We need the half of a four-port LC adapter. Two of them, joined back to back, make one adapter in the front plate of a fibre cassette.

Measure from the joint plane, where the ferrules meet, and from the ferrules' row.

- Ports to IEC 61754-20 at x = ±3.2 and ±9.5; plug latches toward +y, caught 9.9 mm from the joint plane.
- A ceramic split sleeve in each port, 1.62 mm across and 5.6 long, centred on the joint plane. It must float, and must not fall out.
- The inner half passes a window of 26.2 x 9.7 mm, centred at y = 1.25. M2 x 5 screws, 30.7 apart, go through both halves into 1.2 mm of steel.
- The next adapters are 35 mm away along x and 11.7 mm along y.

Load: 40 N outwards on a duplex cord, and 500 matings at -10 to 60 °C. Quantity: 48,000 a year.

Both halves come from one mould, in glass-filled PBT. Two pegs at one end meet two sockets at the other when a half is turned round. Each peg has a pilot, then a step 0.2 mm a side over its socket, which melts in ultrasonic welding.

The catches face the joint plane, so they are cored straight from there and need no slides. A 2.7 mm lever slot leaves 0.8 mm of rail behind each ear of the plug's 4.3 mm latch.

Each sleeve sits in a 1.75 mm seat, 2.85 mm deep in each half, so it floats by 0.1 mm endways. A 1.4 mm lip keeps it in and still passes the 1.25 mm ferrule. The boss round the seat is 2.95 mm across, with a 0.6 mm wall.

The body is 25.7 x 9.3 mm. Flanges of 1.5 mm leave 2 mm of screw for the steel, and being 34.7 mm long they clear the next adapter by 0.3 mm.

The part in CadQuery (millimetres):

```python
"""LC adapter half."""

from math import radians, tan
import cadquery as cq

SCREW_D = 2
DRAFT = 0.5  # on the mouldings
LC_W, LC_H, LC_L, LC_FLANGE_W, LC_FLANGE_T = 25.7, 9.3, 14.5, 34.7, 1.5
LC_SCREWS = 30.7
LC_MID = 1.25  # from the ferrules to the middle of the body, on the latch side
LC_PORT, LC_PITCH, LC_PAIRS, LC_CATCH, LC_FLOOR = 4.69, 6.25, 12.7, 9.9, 1
LC_GUIDE_L, LC_KEY_W, LC_RAIL_Y, LC_ROOF_Y, LC_LEVER_W = 7, 3.45, 3.45, 4.7, 2.7
BOSS_D = 2.95
BOSS_L = 4.1
SLEEVE_L = 5.6
LIP_D, SEAT_D, SEAT_L, SEAT_LEAD = 1.4, 1.75, SLEEVE_L / 2 + 0.05, 0.3  # the sleeve floats in a moulded seat with a lead-in
SOCKET_D, PEG_L, PEG_Y, WELD = 1.2, 1.2, 3.2, 0.2  # shear weld: the pegs are moulded WELD a side over their sockets, and this melts
PORT_X = [(pair * LC_PAIRS + side * LC_PITCH) / 2 for pair in (-1, 1) for side in (-1, 1)]
PORTS = [(x, 0) for x in PORT_X]
PAIRS = [(-LC_PAIRS / 2, 0), (LC_PAIRS / 2, 0)]


def block(x, y, z):
    """A box between two values on each axis."""
    return (
        cq.Workplane()
        .box(x[1] - x[0], y[1] - y[0], z[1] - z[0], centered=False)
        .translate((x[0], y[0], z[0]))
    )


def slab(width, height, z, y=0):
    """A box about the z axis, between two values of z."""
    return block((-width / 2, width / 2), (y - height / 2, y + height / 2), z)


def drafted(width, height, z, y=0, draft=DRAFT):
    """A slab that narrows upward from z[0], or widens if the draft is negative."""
    length = z[1] - z[0]
    section = cq.Workplane("XY", origin=(0, y, z[0])).rect(width, height)
    if draft > 0:
        return section.extrude(length, taper=draft)
    growth = 2 * length * tan(radians(-draft))  # lofted, to keep the corners sharp
    return section.workplane(offset=length).rect(width + growth, height + growth).loft()


def rod(d, z):
    return cq.Workplane("XY", origin=(0, 0, z[0])).circle(d / 2).extrude(z[1] - z[0])


def turned(profile):
    """A profile of (radius, z), revolved about z."""
    return cq.Workplane("XZ").polyline(profile).close().revolve(360, (0, 0, 0), (0, 1, 0))


def placed(part, points):
    """Copies of a part at points on the XY plane."""
    shape = part.val()
    return cq.Workplane().pushPoints(points).eachpoint(lambda loc: shape.moved(loc))


def peg():
    """A pilot that locates two adapter halves, and a step that shear-welds them"""
    pilot, step = SOCKET_D / 2 - 0.02, SOCKET_D / 2 + WELD
    return turned([(0, 0), (step, 0), (step, -PEG_L / 2), (pilot, -PEG_L / 2 - WELD), (pilot, -PEG_L), (0, -PEG_L)])


def port_width(z):
    """The LC port with its draft: within the standard's 4.65 to 4.75 where it guides the plug"""
    return LC_PORT + 2 * (z - LC_GUIDE_L / 2) * tan(radians(DRAFT))


def lc_port():
    """The plug's square, its key slot, two catch rails with a lead-in, and the lever's slot between them."""
    wide = port_width(LC_GUIDE_L)
    lead_in = (
        cq.Workplane("YZ")
        .polyline([(LC_RAIL_Y, LC_L - 2.5), (LC_ROOF_Y - 0.2, LC_L), (LC_RAIL_Y, LC_L)])
        .close()
        .extrude(wide / 2, both=True)
    )
    return (
        drafted(port_width(LC_FLOOR), port_width(LC_FLOOR), (LC_FLOOR, LC_L), draft=-DRAFT)
        .union(drafted(LC_KEY_W, LC_RAIL_Y, (LC_FLOOR, LC_GUIDE_L), LC_RAIL_Y / 2, -DRAFT))
        .union(drafted(wide, LC_RAIL_Y, (LC_GUIDE_L, LC_L), LC_RAIL_Y / 2, -DRAFT))
        .union(drafted(LC_LEVER_W, LC_ROOF_Y, (LC_CATCH, LC_L), LC_ROOF_Y / 2, -DRAFT))
        .union(lead_in)
        .cut(rod(BOSS_D, (LC_FLOOR, BOSS_L)))
        .union(turned([(0, 0), (LIP_D / 2, 0), (LIP_D / 2, BOSS_L - 0.2), (LIP_D / 2 + 0.15, BOSS_L), (0, BOSS_L)]))
    )


def sleeve_seat():
    seat = SEAT_D / 2
    return turned([(0, 0), (seat + SEAT_LEAD, 0), (seat, 2 * SEAT_LEAD), (seat, SEAT_L), (0, SEAT_L)])


def lc_bores(body):
    """What is cored from the weld face: sleeve seats, rooms behind the catches, two grooves, holes for the pegs."""
    room = drafted(LC_PORT + 0.1, LC_ROOF_Y - LC_RAIL_Y + 0.2, (0, LC_CATCH), (LC_RAIL_Y + LC_ROOF_Y) / 2)
    groove = drafted(1, 1, (0, 6), LC_MID - LC_H / 2)
    sockets = [(-LC_SCREWS / 2, LC_MID - PEG_Y), (-LC_SCREWS / 2, LC_MID + PEG_Y)]
    return (
        body.cut(placed(sleeve_seat(), PORTS))
        .cut(placed(room, PORTS))
        .cut(placed(groove, PAIRS))
        .cut(placed(rod(SOCKET_D, (0, LC_FLANGE_T)), sockets))
    )


half = slab(LC_FLANGE_W, LC_H, (0, LC_FLANGE_T), LC_MID)
half = half.union(drafted(LC_W, LC_H, (LC_FLANGE_T, LC_L), LC_MID))
half = half.cut(placed(lc_port(), PORTS))
# room for a duplex plug's clip
half = half.cut(placed(block((-1, 1), (-LC_PORT / 2, LC_ROOF_Y - 0.2), (LC_L - 1.5, LC_L)), PAIRS))
half = lc_bores(half)
half = half.cut(
    placed(rod(SCREW_D + 0.3, (0, LC_FLANGE_T)), [(-LC_SCREWS / 2, LC_MID), (LC_SCREWS / 2, LC_MID)])
)
half = half.union(placed(peg(), [(LC_SCREWS / 2, LC_MID - PEG_Y), (LC_SCREWS / 2, LC_MID + PEG_Y)]))

result = half
```
